- Job: carry 1.5 l/min of cooling water along the front row of a finned coil and pass heat to the fins.
- Datum: the fin block's upper end. The block is 1,637.6 mm long.
- Fins and both end sheets have collars of 9.8 mm bore, which the finished tube must grip tightly. Four sheets between have 10.2 mm holes, in which it must slide. It has to be threaded through all of them first.
- Upper end: a copper U-bend of 9.52 mm outside diameter plugs in and stops 14 mm above the fins. The joint must clear the end sheet's 15 mm flanges.
- Lower end: enters a 10 mm hole in a copper header, 22.2 mm outside and 1.2 mm in wall, whose axis is 42 mm below the fins. It must not choke the header.
- Rated at 20.7 bar, tested at 31.
- Joints are made by hand with a torch.
- 21,600 are needed a year.

Threading and gripping pull against each other, so the tube changes size in place. It starts as 9.52 × 0.4 mm copper, sawn to length, with 0.28 mm of play in the collars. Once it is laced, a bullet expands it to 9.88 mm: 0.08 mm tight in the fins, still 0.32 mm loose in the middle sheets. Both ends are held meanwhile, so the wall thins to 0.38 mm and the length stays. At 31 bar that wall sees 3.1 × 4.56 / 0.38 = 37 MPa.

The upper end is belled to 9.62 mm bore, which leaves the U-bend a 0.05 mm gap all round for braze. The mouth stands 20 mm from the fins, clear of the flanges, and flares to 11.5 mm for its last millimetre to lead the bend in. A short taper at 14 mm stops it.

The lower end runs to 35 mm from the fins, 2.9 mm inside the header's wall, which leaves most of the 19.8 mm bore free.

The part in OpenSCAD (millimetres):

```openscad
// Straight tube. x = 0 is the fin block's upper end, and +x is down.

$fn = 96;

FIN_PITCH = 2.54;  // 10 fins an inch
FINS = 32;  // fins in a pack
BAY_PACKS = 4;  // packs that butt together in a bay
BAYS = 5;
PACK = FINS * FIN_PITCH;
BAY = BAY_PACKS * PACK;
SHEET_T = 1.5;
COLLAR_H = 1.5;
SUPPORT_X = [for (i = [0 : BAYS - 2]) (i + 1) * BAY + i * (SHEET_T + COLLAR_H)];
BAY_X = [0, for (x = SUPPORT_X) x + SHEET_T + COLLAR_H];
LENGTH = BAY_X[BAYS - 1] + BAY;
TUBE_D = 9.52;
TUBE_WALL = 0.4;
EXPANDED_D = 9.88;
RING = pow(TUBE_D, 2) - pow(TUBE_D - 2 * TUBE_WALL, 2);  // outside squared less bore squared: the same all along a tube
BRAZE_GAP = 0.1;
BELL_MOUTH = 20;  // the mouth's distance from the fins
BELL_L = 6;  // the bell's length
BELL_TAPER = 2;
FLARE_L = 1;
FLARE_D = 11.5;
BELL_D = sqrt(pow(TUBE_D + BRAZE_GAP, 2) + RING);
HEADER_X = 42;  // from the fins
HEADER_ENTRY = HEADER_X - 7;

// A leg along x through stations [x, outside diameter].
module expanded(stations) {
    bore = [for (s = stations) [sqrt(pow(s[1], 2) - RING) / 2, s[0]]];
    outside = [for (i = [len(stations) - 1 : -1 : 0]) [stations[i][1] / 2, stations[i][0]]];
    rotate([0, 90, 0])
        rotate_extrude()
            polygon(concat(bore, outside));
}

BELL_SEAT = BELL_L - BELL_MOUTH;
BELL = [
    [-BELL_MOUTH, FLARE_D],
    [FLARE_L - BELL_MOUTH, BELL_D],
    [BELL_SEAT, BELL_D],
    [BELL_SEAT + BELL_TAPER, EXPANDED_D]
];

expanded(concat(BELL, [[LENGTH + HEADER_ENTRY, EXPANDED_D]]));
```
